On a robot arm's shoulder a servo motor lies on the joint's axis and drives a reducer inside an iron drum. Design the piece that closes the drum and carries the motor. Zero is the drum's machined face, outwards positive.

The drum is 316 mm across at this face. It has a centring bore of 246 mm (+0.05/0), 5 deep, twelve M8 threads on 270 starting at 15° from level, and an O-ring in its face round a 252 mm circle. The motor's face must stand at 54. It is 130 mm square, weighs 8.7 kg, has a 110 mm pilot, four bolt holes for M8 on 145 at 45°, and 20 N m of peak torque. Its shaft carries the reducer's input gear, and this joint may put that at most 0.05 mm off centre. The drum is full of grease, which must be fed in near the top, clear of the motor. Coolant mist outside; 100 a year.

The load is slight: the motor's weight makes 8.7 × 9.81 × 0.15 = 13 N m. Centring and sealing decide the piece. It is round throughout, so I turn it from 6061 hollow bar.

A ring spigot of 245.96 mm (+0.035/0), 4 mm long, enters the drum. Against the bore's tolerance the play is 0.005 to 0.09 mm, so the gear lies at most 0.045 off centre.

The 288 mm rim is 10 mm thick, covers the drum's O-ring and takes the twelve screws. From it a neck of 172 mm rises to 54 mm. Its 110 mm bore takes the motor's pilot, and its 31 mm wall has room for the M8 threads, 17 deep, and for an O-ring groove inside them.

Between neck and rim the web is 11 mm thick. An M6 thread goes through it at the top, 100 mm from the axis, for the grease nipple: inside the sealed room and beside the motor.

CAD program (CadQuery, mm):

```python
"""Motor flange."""

import math
import cadquery as cq

FIT = 0.04
LEAD = 0.6
CORD, GROOVE_W, GROOVE_DEPTH = 2, 2.7, 1.5  # face seals
MOTOR_FLANGE_D, MOTOR_FLANGE_T, MOTOR_FLANGE_H, MOTOR_FLANGE_PILOT = 288, 10, 54, 246
MOTOR_PILOT, MOTOR_PCD = 110, 145

bore_r = MOTOR_PILOT / 2
pilot_r = (MOTOR_FLANGE_PILOT - FIT) / 2
flange_r = MOTOR_FLANGE_D / 2

# Half section (radius, height), chamfers included
MOTOR_FLANGE_SECTION = [
    (bore_r, 6), (bore_r + 1, 5),
    (108, 5), (108, -4),
    (pilot_r - LEAD, -4), (pilot_r, -4 + LEAD),
    (pilot_r, 0),
    (flange_r - 0.5, 0), (flange_r, 0.5),
    (flange_r, MOTOR_FLANGE_T - 1), (flange_r - 1, MOTOR_FLANGE_T),
    (116, MOTOR_FLANGE_T),
    (116, 14), (114, 16),
    (86, 16),
    (86, MOTOR_FLANGE_H - 2), (84, MOTOR_FLANGE_H),
    (bore_r + LEAD, MOTOR_FLANGE_H), (bore_r, MOTOR_FLANGE_H - LEAD),
]

# M8 tapped 17 deep; drilled three pitches deeper, with a 140 degree point
thread_d, thread_depth, drill_d = 8, 17, 6.8
drill_depth = thread_depth + 3 * 1.25
point = drill_d / 2 / math.tan(math.radians(140 / 2))
motor_thread = (
    cq.Workplane("XZ")
    .polyline([
        (0, 0),
        (thread_d / 2, 0),
        (thread_d / 2, -thread_depth),
        (drill_d / 2, -thread_depth),
        (drill_d / 2, -drill_depth),
        (0, -drill_depth - point),
    ])
    .close()
    .revolve(360, (0, 0, 0), (0, 1, 0))
    .val()
)

flange_face = cq.Workplane("XY", origin=(0, 0, MOTOR_FLANGE_T))
step_face = cq.Workplane("XY", origin=(0, 0, 16))
motor_face = cq.Workplane("XY", origin=(0, 0, MOTOR_FLANGE_H))

groove_d = MOTOR_PILOT + 5  # bore of the O-ring

result = (
    cq.Workplane("XZ")
    .polyline(MOTOR_FLANGE_SECTION)
    .close()
    .revolve(360, (0, 0, 0), (0, 1, 0))
    # holes
    .copyWorkplane(flange_face)
    .polarArray(270 / 2, 15, 360, 12)
    .hole(9, MOTOR_FLANGE_T)
    # motor threads
    .copyWorkplane(motor_face)
    .polarArray(MOTOR_PCD / 2, 45, 360, 4)
    .cutEach(lambda loc: motor_thread.moved(loc), True)
    # groove
    .copyWorkplane(motor_face)
    .circle((groove_d + CORD + GROOVE_W) / 2)
    .circle((groove_d + CORD - GROOVE_W) / 2)
    .cutBlind(-GROOVE_DEPTH)
    # nipple thread, M6
    .copyWorkplane(step_face)
    .pushPoints([(0, 100)])
    .hole(6, 11)
)
```
